In a servo motor, this hub turns the brake disc with the shaft and lets the disc slide along. Positions are from the disc's rear face, with the motor assembled.

- Disc: steel, 2 mm thick. Its toothed hole will be cut to suit the hub.
- Shaft: 44.97 mm across, free from 45 mm ahead to 27 mm behind. Circlips will be set at the hub's ends.
- Key: 8 x 7 x 22 mm, its top 25.5 mm from the axis.
- The brake parts ahead of the disc have a 65 mm bore.
- Assembly: shaft and hub enter the closed brake from behind, blind. A bearing starts to press on 18 mm before home, and by then the teeth must be in mesh.
- Torque: 45 N m, both ways.
- Dry, about 100 °C; 20,000 a year.

Blind assembly sets the length. The hub is 26 mm long and reaches about 23.5 mm ahead of the disc's rear face, so its teeth begin to enter the disc 5.5 mm before the bearing begins to press, and are right through it by then. The first 1 mm of the teeth is bevelled to find the disc.

Twenty teeth, 62 mm over their tips, pass the 65 mm bore. The disc is only 2 mm thick, so the load needs many flanks: 45 N m at 30 mm is 1,500 N, and with about 1.5 mm of flat contact on each tooth the pressure is 25 MPa if all share.

Teeth, bore and keyway run straight through, so they are pressed and sintered in one shape, and only the 45 mm bore is sized afterwards. The keyway lies under a tooth but is wider than the tooth's foot, so the wall is thinnest at the keyway's corners, under the gaps: 2.5 mm. If the key's whole load, 45 N m at 24 mm or about 1,900 N, passed through that wall, the mean stress over the 26 mm length would be 29 MPa. But the key pushes about 3.35 mm inside the wall's middle, and the bending adds about 235 MPa: some 260 MPa in all, near the yield of plain sintered steel, and the sharp corners raise it further. The rest of the ring takes a share that this sum does not show, so the wall is not yet proved: before release, sample hubs must hold 90 N m, twice the load, both ways on a keyed shaft without yielding or cracking there. If they fail, a stronger sintered steel is needed. Tooth corners are rounded to 0.6 mm, which spares the die. The rear of the bore is chamfered to lead onto the shaft.

The part in FreeCAD (millimetres):

```python
"""Brake hub. z = 0 is its front face, 23.5 mm ahead of the disc's rear face; z runs to the rear, and the keyway looks along x."""

import math
import FreeCAD as App
import Part
from FreeCAD import Vector

LEAD_IN = 0.5
CORE_BORE = 45
KEY_W, KEY_H, KEY_ROOM = 8, 7, 0.3  # DIN 6885
HUB_KEY_FLOOR = CORE_BORE / 2 - 4
SPLINES = 20
SPLINE_ROOT_R = 28.5
SPLINE_TIP_R = 31
SPLINE_ROOT_W = 5.6
SPLINE_TIP_W = 3.6
SPLINE_R = 0.6
BRAKE_HUB_L = 26
SPLINE_LEAD = 1


def polar(r, angle):
    return r * math.cos(math.radians(angle)), r * math.sin(math.radians(angle))


def turned(point, angle):
    (c, s), (x, y) = polar(1, angle), point
    return x * c - y * s, x * s + y * c


def spline_corners():
    tooth = [(SPLINE_ROOT_R, -SPLINE_ROOT_W / 2), (SPLINE_TIP_R, -SPLINE_TIP_W / 2)]
    tooth += [(x, -y) for x, y in tooth[::-1]]
    return [turned(p, k * 360 / SPLINES) for k in range(SPLINES) for p in tooth]


def spline():
    points = [Vector(x, y, 0) for x, y in spline_corners()]
    outline = Part.Face(Part.makePolygon(points + points[:1]))
    body = outline.extrude(Vector(0, 0, BRAKE_HUB_L))
    corners = [e for e in body.Edges if e.BoundBox.ZLength > BRAKE_HUB_L / 2]
    return body.makeFillet(SPLINE_R, corners)


def brake_hub_bore(d):
    bore = Part.makeCylinder(d / 2, BRAKE_HUB_L)
    keyway = Part.makeBox(HUB_KEY_FLOOR + KEY_H + KEY_ROOM, KEY_W, BRAKE_HUB_L, Vector(0, -KEY_W / 2, 0))
    return bore.fuse(keyway)


bore = CORE_BORE

hub = spline().cut(brake_hub_bore(bore))

# the teeth lead into the disc
lead = Part.makeCylinder(SPLINE_TIP_R + 1, SPLINE_LEAD)
lead = lead.cut(Part.makeCone(SPLINE_ROOT_R + 0.5, SPLINE_TIP_R - 0.3, SPLINE_LEAD))
lead.rotate(Vector(0, 0, 0), Vector(0, 0, 1), 180 / SPLINES)  # its seam lies between two teeth
hub = hub.cut(lead)

land_r, land_z = CORE_BORE / 2 + 0.2, BRAKE_HUB_L - LEAD_IN  # the bore leads onto the shaft
hub = hub.cut(Part.makeCone(land_r, land_r + LEAD_IN, LEAD_IN, Vector(0, 0, land_z)))

result = hub.removeSplitter()
Part.show(result)
```
